A coffee robot picks up cup lids by a raised rim 5 mm wide. Design the finger that goes on each of the gripper's two jaws, one design for both: 600 a year.

Measure x out from the gripper's face and y from its centre line, at half stroke. Each jaw ends in a steel post, 12 mm wide and 8 thick (y 8 to 16), that runs from x 15 to 40. It has M4 threads along y at x 24 and 34. The jaw moves 5 mm each way from half stroke, and a spring shuts it with 60 N.

A soft pad, 24 x 26 mm and 2 thick, is glued to the finger with its middle at x 49. On the rim, each jaw must still be 2 mm short of its inner stop. The finger meets steam and daily wiping.

On the rim the pads' faces stand 2.5 mm from the centre line, with 2 mm of travel left. That puts them at 0.5 mm when shut and 5.5 mm at half stroke. With 2 mm of pad, the finger's inner face lies at y 7.5.

The finger is milled from 6061 and painted black. It is 28 mm high, for the 26 mm pad, and 47 mm long, from x 16 to 63. A channel 12.1 mm wide takes the post and keeps the finger from twisting. It is masked when the finger is painted, since 0.05 mm of paint on each wall would use up its play. It runs on past the post's end, so that its round corners clear the square post. The 6 mm of metal behind has two 4.5 mm holes for M4 screws.

The pad starts at x 37 and covers the channel's end. Left empty, the space between the post's end and x 45, 5 mm long and 8.5 deep, would gather condensed steam where no cloth reaches. So the finger is first screwed to its post, then this space and the 0.5 mm over the post's end are filled flush with two-part food-grade silicone, and the pad is glued on when that has set. One-part sealant sets from the air inward, and would take days at this depth. To change a finger, its pad is peeled off and the filling cut free of the post.

Gripping pries the finger off the post. About the finger's root, the outer screw sees at most 60 × 45 / 18 = 150 N, with the rim at the pad's far end, which is little for M4. The back slopes down to a slim tip. The shape is the same about its mid-height, so one piece fits both jaws.

The model, in FreeCAD:

```python
"""Lid finger."""

import math
import FreeCAD as App
import Part
from FreeCAD import Vector

clear = {3: 3.4, 4: 4.5, 5: 5.5, 6: 6.6, 8: 9, 10: 11}
NEAR = App.Placement(Vector(0, 0, 0), App.Rotation(Vector(1, 0, 0), 90))


def corners(x, y, at=(0, 0)):
    return [(at[0] + i * x, at[1] + j * y) for i, j in ((1, 1), (-1, 1), (-1, -1), (1, -1))]


jaw_y = 12
post_size = (12, 8)
post_to = 40
post_spots = (24, 34)
lid_finger_high = 28


def prism(wire, high):
    return Part.Face(wire).extrude(Vector(0, 0, high))


def oblong(size, r, at=(0, 0)):
    """The circles that a rectangle is stretched over."""
    return [(*spot, r) for spot in corners(size[0] / 2 - r, size[1] / 2 - r, at)]


def tangents(circles):
    """The straight runs of a line that is stretched anticlockwise over circles (x, y, r)."""
    rounds, runs = [(Vector(x, y, 0), r) for x, y, r in circles], []
    for (a, p), (b, q) in zip(rounds, rounds[1:] + rounds[:1]):
        turn = App.Rotation(Vector(0, 0, 1), -math.degrees(math.acos((p - q) / (b - a).Length)))
        out = turn.multVec((b - a).normalize())
        runs.append((a + out * p, b + out * q))
    return runs


def outline(circles, z=0.0):
    runs, edges = tangents(circles), []
    for (a, b), (c, _), (x, y, r) in zip(runs, runs[1:] + runs[:1], circles[1:] + circles[:1]):
        centre = Vector(x, y, 0)
        middle = centre + (b + c - centre * 2).normalize() * r
        edges += [Part.LineSegment(a, b).toShape(), Part.Arc(b, middle, c).toShape()]
    wire = Part.Wire(edges)
    wire.translate(Vector(0, 0, z))
    return wire


finger_back, post_face = 22, jaw_y + post_size[1] / 2
lid_finger_round = [(18, 9.5, 2), (61, 9.5, 2), (61, 12, 2), (46, finger_back - 4, 4), (18, finger_back - 2, 2)]


def finger_cuts(high):
    # On the lid finger, the seat's end beyond the post is filled with silicone before the pad is glued over it
    seat = prism(outline(oblong((42, post_size[0] + 0.1), 4.5, (post_to - 16, high / 2)), z=-post_face), post_face)
    screws = [Part.makeCylinder(clear[4] / 2, finger_back - post_face, Vector(x, post_face, high / 2), Vector(0, 1, 0))
              for x in post_spots]
    return [seat.transformed(NEAR.toMatrix()), *screws]


def make_lid_finger():
    finger = prism(outline(lid_finger_round), lid_finger_high)
    for solid in finger_cuts(lid_finger_high):
        finger = finger.cut(solid)
    return finger.removeSplitter()


result = make_lid_finger()
Part.show(result)
```
